Nothing but a cable's slack limits the steering of this scrubber's front wheel, so I want a solid stop on each side.

Datum is the steering pivot's axis. A steel sleeve, 18 mm in diameter, rides on the steering sprocket at 81 mm radius and points rearward when the wheel is straight. It must travel 90° each way freely and be caught before 95°. The stop's rear face will be set 14 mm ahead of the axis. The frame rail's inner face is 120 mm to the side. The pivot housing has a 50 mm radius.

Heights from the floor: sleeve 353 to 377 mm, its screw head above that, top of the chain 357 mm.

Steering torque reaches 160 N m. 1,000 a year.

At 90° the sleeve's front is 9 mm ahead of the axis, 5 mm short of the stop. Contact follows at 93.5°, inside the window.

The stop is a wedge of 9.53 mm S235 plate lying flat, welded by its wide end to the rail. Centred at 370 mm height it spans 365 to 375 mm: 8 mm above the chain and below the sleeve's screw head.

Its tip is 76 mm from the axis. The sleeve touches at about 81 mm, clear of the 2 mm corner, and the housing stays 27 mm away.

160 N m at 81 mm is 1,980 N. With 39 mm of lever to the rail, the 50 mm root sees 77,000 / 3,970 mm³ = 19 MPa. The tip needs less, so it is 22 mm deep.

The shape is the same on both faces, so one laser-cut blank turns over to serve the other side.

The model, in CadQuery:

```python
"""Steering stop, drawn for the right side: x points right from the pivot's axis, y forward, z up.

y = 0 is the stop's rear face, 14 mm ahead of the axis; z = 0 is the middle of the plate, 370 mm above the floor."""

import cadquery as cq

PLATE_10 = 9.53
RAIL_X = 145
RAIL_SECTION = (50, 100, 4)
RAIL_INNER = RAIL_X - RAIL_SECTION[0] / 2


stop = (
    cq.Workplane("XY")
    .polyline([(76, 0), (RAIL_INNER, 0), (RAIL_INNER, 50), (76, 22)])
    .close()
    .extrude(PLATE_10 / 2, both=True)
    .edges(cq.selectors.NearestToPointSelector((76, 0, 0)))
    .fillet(2)
    .edges(cq.selectors.NearestToPointSelector((76, 22, 0)))
    .fillet(4)
)

result = stop
```
